A slide's table runs on two of these in oil-soaked bronze bushes with 12 mm H7 bores. We build 1,500 slides a year, so 3,000 pieces.

Measure x from the inner face of the left end plate. There the shaft sits in a 12.02 mm seat with its floor at x -2, and an M5 screw through that floor draws it tight, reaching 9.3 mm into the shaft. It passes through a 12.02 mm bore from x 268.5 to 280.5. Its other end locates a motor plate in a 12.02 mm blind bore from x 310 to a floor at x 317. The frame is aluminium and the shaft must never touch that second floor.

The table can put 245 N on the shaft midway between x 0 and 268.5. The surface must resist wear and rust in a dry room with some dust.

Ground, chromed, hardened shafting is sold at 12 mm g6, ready for the bushes, so only the length and ends are ours to make. It is sawn, and both ends are faced to a length of 318 mm and given 0.5 mm chamfers so that they enter the bushes without scraping them.

From the seat's floor at x -2 the shaft ends at x 316. That puts 6 mm in the motor plate and leaves 1 mm free.

One end is tapped M5 in the soft core, 11.5 mm deep, so the screw clamps before it runs out of thread. The other end stays plain.

The bending stress is at most 245 x 268.5 / 4 / 170 = 97 MPa, little for this steel. Sag is the weaker point: 0.12 mm if the ends are held rigidly, 0.46 mm if they can tilt. The 12 mm bores leave no choice of diameter.

The part in CadQuery (millimetres):

```python
"""Guide shaft. z runs along it from the tapped end, which sits at x -2."""

import cadquery as cq

EDGE = 0.3  # chamfer at the tapped hole's mouth
LEAD_IN = 0.5  # chamfers on the shaft's ends
PITCH = {3: 0.5, 4: 0.7, 5: 0.8}
BASE_L = 310
SHAFT_SEAT_DEEP = 2  # in the end plate, where screws draw the shafts to the floor
SHAFT_SLIDE_DEEP, SHAFT_FLOAT = 7, 1  # in the motor plate, where they end short of the floor and are free to slide
SHAFT_D = 12  # g6
SHAFT_L = SHAFT_SEAT_DEEP + BASE_L + SHAFT_SLIDE_DEEP - SHAFT_FLOAT
SHAFT_TAPPED, SHAFT_DRILLED = 11.5, 14


def tapped_hole(part, m, tapped, drilled):
    """A tapped hole with a chamfered mouth, in the middle of the lowest face."""
    return (
        part.faces("<Z").workplane(origin=(0, 0, 0)).hole(m - PITCH[m], drilled)
        .faces("<Z").workplane(origin=(0, 0, 0)).hole(m, tapped)
        .faces("<Z").edges(cq.selectors.RadiusNthSelector(0)).chamfer(EDGE)
    )


shaft = (
    cq.Workplane("XY")
    .circle(SHAFT_D / 2)
    .extrude(SHAFT_L)
    .faces("<Z or >Z")
    .edges()
    .chamfer(LEAD_IN)
)
shaft = tapped_hole(shaft, 5, SHAFT_TAPPED, SHAFT_DRILLED)

result = shaft
```
